The lifting head of our dredging robot hangs on two box-shaped arms. Each needs a bearing seat at its pivot, so that makes 120 a year.

Work from the middle of the arm, on the pivot axis. The arm's two side plates are 6 mm thick, 40 mm apart over their outer faces, with 38.3 mm holes; your part is fixed in both. The arm turns between fixed plates 44 mm apart, on a 20 mm pin, through 42°. Two bought plain bushes, 20 × 23 × 20 mm, go inside.

The other arm's pivot is 418 mm away and must share the same axis once everything is welded. The worst load, with the head pushed into a bank, is about 12 kN across the pin. Silt and water surround it.

One turned piece can hold the bushes and also space the arm's plates. A 54 mm collar, 28 mm wide, fits between them. From each side of it a 38 mm spigot goes through the plate's hole, so the arm jigs itself for welding.

The total length is 42 mm. Each end stands 1 mm proud of the arm and keeps 1 mm from the fixed plates, so the arm's sides can't rub, nor can the welds round the spigots, once they are ground level with the boss's ends. Two 20 mm bushes fit inside, with 2 mm to spare in all.

The bushes want a 23 mm bore. It is left rough at first, at 20 mm, though the model shows it finished; once the head is welded, both bosses are bored in one line, because heat would pull separate finished bores out of true.

S235 welds well to the arm and is strong enough: 12 kN over 20 × 40 mm of bush is 15 MPa, with 7.5 mm of wall at the spigots.

The model, in FreeCAD:

```python
"""Pivot boss, with its finished bore. z is the pivot axis; z = 0 is one end, 21 mm from the middle of the arm."""

import FreeCAD as App
import Part
from FreeCAD import Vector

ARM_W = 40
ARM_T = 6
BOSS_W = 42
BOSS_D = 54
BOSS_SPIGOT = 38
BUSH_D = 23


def spin(points):
    """Revolves (diameter, z) points about the z axis."""
    section = [Vector(d / 2, 0, z) for d, z in points]
    face = Part.Face(Part.makePolygon(section + section[:1]))
    return face.revolve(Vector(0, 0, 0), Vector(0, 0, 1), 360)


def stepped(steps, chamfer=0.5, inside=False):
    """(diameter, z) points of a turned outline from z = 0; steps are (diameter, end), and outer corners are chamfered."""
    points, start, sign = [], 0, 1 if inside else -1
    for k, (d, end) in enumerate(steps):
        free = [j in (-1, len(steps)) or sign * (steps[j][0] - d) > 3 * chamfer for j in (k - 1, k + 1)]
        points += [(d + 2 * sign * chamfer, start), (d, start + chamfer)] if free[0] else [(d, start)]
        points += [(d, end - chamfer), (d + 2 * sign * chamfer, end)] if free[1] else [(d, end)]
        start = end
    return points


def turned(shape):
    """A turned body from its outside and its bore."""
    outside, bore = shape
    return spin(outside + bore[::-1])


BOSS_COLLAR = (BOSS_W - ARM_W) / 2 + ARM_T
BOSS = (stepped([(BOSS_SPIGOT, BOSS_COLLAR), (BOSS_D, BOSS_W - BOSS_COLLAR), (BOSS_SPIGOT, BOSS_W)]), stepped([(BUSH_D, BOSS_W)], inside=True))

result = turned(BOSS)
Part.show(result)
```
